A propeller shaft leaves a submarine's plastic motor pod through this part, which must hold its bearing and seal, and lead away the motor's heat. Distances run aft from its front face.
- Pod's end wall: from 4 to 9 mm, hole 16.15 mm; this part is bonded into it with epoxy.
- Motor mount, aluminium: slips over a 24 mm round at the front, and is keyed by a 2 mm radial pin, bonded into this part.
- Coupling, 10 mm across, turns inside up to 6 mm; its set screw, at 3.3 mm, stands proud and sweeps 12.4 mm; its thrust washer is 12 x 0.5.
- Shaft 4.97 mm; bush 5 x 8 x 4; lip seal 5 x 10 x 4, facing the water.
- A second washer, 12 mm across, runs against the rear end at 16 mm.
- 2,100 rpm, 2 N of thrust both ways, 3.2 W of heat, 49 kPa.
- Two a year.

Heat and fresh water point to phosphor bronze. The thinnest ring inside the pod's wall, 16 over 13 mm, has 68 mm² and is 2.5 mm long; 3.2 W through it costs about 2 K. Plastic would keep the heat in the pod.

The piece is turned. A 24 x 4 flange bears on the inside of the pod's wall and centres the mount. The neck is 16 mm, the tail 12 mm. Epoxy fills the play round the neck and seals it. It also holds the piece against 10 N of water pressure and 2 N of thrust ahead, which push the flange off the wall.

Inside, a 13 mm recess, 6.5 deep, clears coupling, set screw and washer; its floor takes the thrust astern, and the rear end face takes it ahead. Bush and seal go in from the rear, each against its own shoulder: a 7.97 mm seat grips the bush, a 10 mm seat the seal. So water pressure pushes the seal home and does not load the bush.

A 2.05 mm hole in the flange's edge, 3.5 deep, takes the pin.

The model, in FreeCAD:

```python
"""Shaft tube."""

import FreeCAD as App
import Part
from FreeCAD import Vector

PRESS = 0.03  # interference of the bush
LEAD_IN = 0.5  # chamfer on seats and spigots
POD_END_WALL = 5
DOWEL_HOLE = 2.05
DOWEL_IN = 3.5
TUBE_D, TUBE_L = 12, 16
TUBE_FLANGE_D, TUBE_FLANGE_T, TUBE_NECK_D = 24, 4, 16
TUBE_RECESS_D, TUBE_RECESS, TUBE_LIP, TUBE_LIP_BORE = 13, 6.5, 0.8, 6  # the coupling turns in the recess
BUSH_D, BUSH_L, BUSH_AT = 8, 4, TUBE_RECESS + TUBE_LIP  # bush and seal are each pressed onto a shoulder of their own
SEAL_D = 10
SEAL_AT = BUSH_AT + BUSH_L + 0.3


def half_section(*corners):
    """Half section of a round piece from (diameter, z) corners. A third number chamfers that corner."""
    points = []
    for i, (d, z, *edge) in enumerate(corners):
        corner = Vector(d / 2, 0, z)
        if edge:
            for beside in (corners[i - 1], corners[(i + 1) % len(corners)]):
                way = Vector(beside[0] / 2, 0, beside[1]) - corner
                way.normalize()
                points.append(corner + way * edge[0])
        else:
            points.append(corner)
    return Part.Face(Part.makePolygon(points + points[:1]))


neck, bush = TUBE_FLANGE_T + POD_END_WALL, BUSH_D - PRESS
section = half_section((TUBE_RECESS_D, 0, LEAD_IN), (TUBE_FLANGE_D, 0, LEAD_IN), (TUBE_FLANGE_D, TUBE_FLANGE_T, 0.3), (TUBE_NECK_D, TUBE_FLANGE_T), (TUBE_NECK_D, neck, 0.3),
                       (TUBE_D, neck), (TUBE_D, TUBE_L), (SEAL_D, TUBE_L, 0.3), (SEAL_D, SEAL_AT), (bush, SEAL_AT, 0.3), (bush, BUSH_AT), (TUBE_LIP_BORE, BUSH_AT),
                       (TUBE_LIP_BORE, TUBE_RECESS), (TUBE_RECESS_D, TUBE_RECESS))
tube = section.revolve(Vector(0, 0, 0), Vector(0, 0, 1), 360)

# the dowel hole starts 1 mm outside the flange
dowel_hole = Part.makeCylinder(DOWEL_HOLE / 2, DOWEL_IN + 1, Vector(TUBE_FLANGE_D / 2 + 1, 0, TUBE_FLANGE_T / 2), Vector(-1, 0, 0))
tube = tube.cut(dowel_hole)

result = tube
Part.show(result)
```
